- Job: hold the side cover of a mobile robot's base and guide the tips of its end covers. 400 a year.
- Datum: floor level for heights, the base's mid-length for distances along it.
- Chassis floor: steel, 32 to 40 mm high. Its straight edge, 342 mm from the centreline, runs from 218 to 366 mm either way.
- Side cover: its back lies 347 mm from the centreline. A hollow in its lower middle brings the back in to 335 mm; it spans 285 mm either way and rises to 162 mm at mid-length. M5 screws at (±312, 48), (±312, 118) and (0, 170).
- End covers: their hooks slide in from both ends over a straight edge at height 184, and reach 5 mm below it.
- A wheel drive must roll out sideways at mid-length, up to 164.3 mm high. A motor driver, 148 × 80 mm, centred 160 mm to one side at height 84, must stay reachable. On both flanks it is toward the rear.
- Loads: covers only. Dry indoor use.

The frame has 5 mm between the floor's edge and the cover's back, so it is a flat 5 mm plate of S235, laser-cut and welded to that edge. The plate is thick enough to tap M5 directly.

The drive has to roll out, so the plate is an arch with no sill: two legs 60 mm wide under a beam. The opening is 596 mm wide and rises to 165 mm at the middle, 0.7 mm above the lifted wheel. It also uncovers the motor driver, and clears the top of the cover's hollow by 3 mm. Because it is symmetrical, one shape serves both flanks.

The beam is 19 mm deep at mid-length. That is slender, but it carries only the cover's top screw and the hooks. Its straight top edge at 184 mm is the hooks' rail.

CAD program (CadQuery, mm):

```python
"""Side frame, drawn lying flat: x runs along the base from its mid-length, y up from floor level, z outward from the chassis floor's edge."""

import cadquery as cq

SKIRT_Z = 30
BASE_TOP = 200
TOP_COVER_H = 8
SIDE_SCREWS = [(-312, 48), (-312, 118), (0, 170), (312, 118), (312, 48)]
SCREW_D = 5
FLOOR_Z = 32
TOP_PLATE_THICK = 8
TOP_PLATE_Z = BASE_TOP - TOP_COVER_H - TOP_PLATE_THICK
HALF = 358
WINDOW = 298
EAVE = 132
CROWN = 165
THICK = 5
CORNER = 8


def arch(half, eave, crown, corner, thick, bottom=SKIRT_Z):
    """Upright sides under a shallow bow: the frame's opening."""
    return (
        cq.Workplane("XY")
        .moveTo(half, eave)
        .threePointArc((0, crown), (-half, eave))
        .lineTo(-half, bottom)
        .lineTo(half, bottom)
        .close()
        .extrude(thick)
        .edges("|Z")
        .edges(">Y")
        .fillet(corner)
    )


window = arch(WINDOW, EAVE, CROWN, CORNER, THICK)
frame = (
    cq.Workplane("XY", origin=(0, FLOOR_Z, 0))
    .box(2 * HALF, TOP_PLATE_Z - FLOOR_Z, THICK, centered=(True, False, False))
    .cut(window)
    .faces(">Z")
    .workplane(origin=(0, 0, THICK))
    .pushPoints(SIDE_SCREWS)
    .hole(SCREW_D)
)

result = frame
```
